Club members open the back of a desk robot by hand to reach its wiring, and this cover closes that opening. One is made a year. Heights count from the centre of the opening, which is 84 mm wide and 280 mm high in a 2 mm wall. The wall has four upright slots, 2.4 mm wide and 42 mm high: two at 52 mm either side of the centre line with lower ends at +103, and two at 48 mm with lower ends at -117. Below each slot is a catch hole 2.4 mm wide and 3 mm high, its top edge 23.2 mm under the slot. Inside the wall, glue lips begin 55 mm from the centre line. A separate stiffener, 102.2 mm wide with a 20 mm finger hole at +110, is glued on the outside, flush with the cover's edges. The cover must hold by itself, come off with a light pull, and fit only one way up.

Slots with catch holes suggest hooks that enter, drop and click. The lid is one laser-cut blank of 0.6 mm card with four hooks folded from its sides, so there are no loose fasteners.

Each hook has a 14 mm neck that rests on the slot's lower end and a nose that hangs 27 mm behind the wall. The throat is 3.0 mm: lid, wall and 0.4 mm of play. The nose is a spring, and its nib catches 0.6 mm deep in the hole with a 45 degree flank, so an upward pull frees it. I estimate 3 to 7 N, to be tested.

The hooks follow the slots, 104 mm apart above and 96 mm below, so the lid cannot go on upside down. The panel is 296 mm high and overlaps the opening by 8 mm at top and bottom. Its finger hole matches the stiffener's.

The part in FreeCAD (millimetres):

```python
"""Lid. Clicks over the hatch on four folded hooks; a finger in its hole lifts it off against a thumb on the roof"""

import FreeCAD as App
import Part
from FreeCAD import Vector

BOARD = 2  # wall that the hooks grip, thickness
CARD = 0.6  # folding card of the lid, thickness
PLAY = 0.4  # between the wall and the hooks' noses; it stays free
FOLD = CARD  # inside radius of every fold
CORNER = FOLD + CARD
WINDOW_R = 6
HATCH_WIDTH = 84
HATCH_HEIGHT = 280
LID_LAP, LID_FINGER, LID_WAIST = 8, 20, 20
HOOK_Z, UPPER_HOOK_X, LOWER_HOOK_X = 110, 52, 48  # unlike spans, so that the lid goes on one way up only
HOOKS = [(UPPER_HOOK_X, HOOK_Z), (LOWER_HOOK_X, -HOOK_Z)]
HOOK_NECK, HOOK_DROP, NOSE_ROOT, NOSE_TIP = 14, 27, 4, 1.5
NIB_DROP = 24
NIB_CATCH = 0.6
HOOK_THROAT = CARD + BOARD + PLAY
HOOK_DEPTH = HOOK_THROAT + NOSE_ROOT


def mirrored(half):
    """An outline that is symmetric about x = 0, from its right half."""
    return [*half, *[(-x, y) for x, y in reversed(half) if x]]


def folded_wall(hook_x, depth, z):
    """Section at height z of the right side of a panel on y = 0, with its wall folded up."""
    edge = lid_edge(hook_x)
    outside, inside = edge + CORNER, edge + FOLD
    centre = Vector(edge, CORNER, z)
    outer_fold = Part.makeCircle(CORNER, centre, Vector(0, 0, 1), 270, 360)
    inner_fold = Part.makeCircle(FOLD, centre, Vector(0, 0, 1), 270, 360)
    wall = Part.makePolygon([Vector(x, y, z) for x, y in [(outside, CORNER), (outside, depth), (inside, depth), (inside, CORNER)]])
    flat = Part.makePolygon([Vector(x, y, z) for x, y in [(edge, CARD), (HATCH_WIDTH / 2, CARD), (HATCH_WIDTH / 2, 0), (edge, 0)]])
    return Part.Face(Part.Wire([outer_fold, *wall.Edges, inner_fold, *flat.Edges]))


def hook_nose():
    """The part of a hook that drops behind the back wall: depth and height, from the middle of its neck. The nib holds by a flank of 45 degrees."""
    neck, rise = -HOOK_NECK / 2, PLAY + NIB_CATCH
    nib, tip = neck - NIB_DROP, neck - HOOK_DROP
    return [(HOOK_THROAT, neck), (HOOK_THROAT, nib + rise), (HOOK_THROAT - rise, nib), (HOOK_THROAT + PLAY, tip), (HOOK_THROAT + PLAY + NOSE_TIP, tip), (HOOK_DEPTH, neck)]


def lid_edge(hook_x):
    """Half the width of the lid's flat between a pair of hooks."""
    return hook_x + CARD / 2 - CORNER


upper, lower, top = lid_edge(UPPER_HOOK_X), lid_edge(LOWER_HOOK_X), HATCH_HEIGHT / 2 + LID_LAP
outline = [Vector(x, 0, z) for x, z in mirrored([(lower, -top), (lower, -LID_WAIST), (upper, LID_WAIST), (upper, top)])]
panel = Part.Face(Part.makePolygon(outline + outline[:1])).extrude(Vector(0, CARD, 0))
corners = [e for e in panel.Edges if abs(e.Length - CARD) < 1e-6 and abs(abs(e.CenterOfMass.z) - top) < 1e-6]
panel = panel.makeFillet(WINDOW_R, corners)
panel = panel.cut(Part.makeCylinder(LID_FINGER / 2, 3 * CARD, Vector(0, -CARD, HOOK_Z), Vector(0, 1, 0)))

hooks = []
for x, z in HOOKS:
    neck = folded_wall(x, HOOK_DEPTH, z - HOOK_NECK / 2).extrude(Vector(0, 0, HOOK_NECK))
    points = [Vector(x - CARD / 2, y, z + height) for y, height in hook_nose()]
    nose = Part.Face(Part.makePolygon(points + points[:1])).extrude(Vector(CARD, 0, 0))
    hook = neck.fuse(nose)
    hooks += [hook, hook.mirror(Vector(0, 0, 0), Vector(1, 0, 0))]

result = panel.multiFuse(hooks).removeSplitter()
Part.show(result)
```
